- This is the 2.4 GHz aerial of a radio board of about 10 × 6 mm, in a pack that an insect carries. It should reach a phone 20 m away in the open.
- Datum: a point on the board's top face; x forward, y left, z up.
- Solder pad: centred near (0.15, 0.4).
- Behind the datum, from x = −0.6, stands a sensor up to 1.15 mm high. Ahead, from x = 0.6, are chips up to 0.55 mm high. The aerial must touch neither.
- Free space: 6 mm to the rear above the sensor, up to z = 2.5.
- The board has a matching coil, and length can be trimmed in a link test.
- A drop of glue will hold the foot, so the only load is handling.
- Quantity: 20 a year. Mass: a few milligrams at most.

A quarter wave at 2.4 GHz is 31 mm, and there are 6 mm to the rear. I coil part of the wire and leave the rest straight, and the matching coil makes up what is missing.

Copper wire of 0.1 mm solders directly and keeps a bent shape. It is wound on a pin. A 0.3 mm tail lies flat on the pad. Three turns follow at 0.4 mm pitch and 0.4 mm mean radius, then a 5 mm whip to the rear. That is 0.3 + 7.6 + 5 = 12.9 mm of wire, about 0.9 mg.

The coil is 0.9 mm across outside, so it stands 0.15 mm clear of the parts on either side. Its height also lifts the whip: the underside lies at 1.20 mm and passes 0.05 mm over the sensor. That is tight, so the glue must set with the whip level. The free end is where the length is trimmed.

The model, in CadQuery:

```python
"""Antenna. A tail on the pad, the helix, and the whip, which points to the rear."""

import cadquery as cq

ANTENNA_D = 0.1
HELIX_R = 0.4
HELIX_PITCH = 0.4
HELIX_TURNS = 3
ANTENNA_TAIL = 0.3
WHIP_L = 5
WHIP_Z = ANTENNA_D / 2 + HELIX_TURNS * HELIX_PITCH

tail = (
    cq.Workplane("ZY", origin=(ANTENNA_TAIL, HELIX_R, ANTENNA_D / 2))
    .circle(ANTENNA_D / 2)
    .extrude(ANTENNA_TAIL)
)
whip = (
    cq.Workplane("ZY", origin=(0, HELIX_R, WHIP_Z))
    .circle(ANTENNA_D / 2)
    .extrude(WHIP_L)
)

turns = cq.Wire.makeHelix(HELIX_PITCH, HELIX_TURNS * HELIX_PITCH, HELIX_R).moved(
    cq.Location((0, 0, ANTENNA_D / 2), (0, 0, 1), 90)
)
helix = (
    cq.Workplane("ZY", origin=(0, HELIX_R, ANTENNA_D / 2))
    .circle(ANTENNA_D / 2)
    .sweep(turns, isFrenet=True)
)

result = tail.union(whip).union(helix)
```
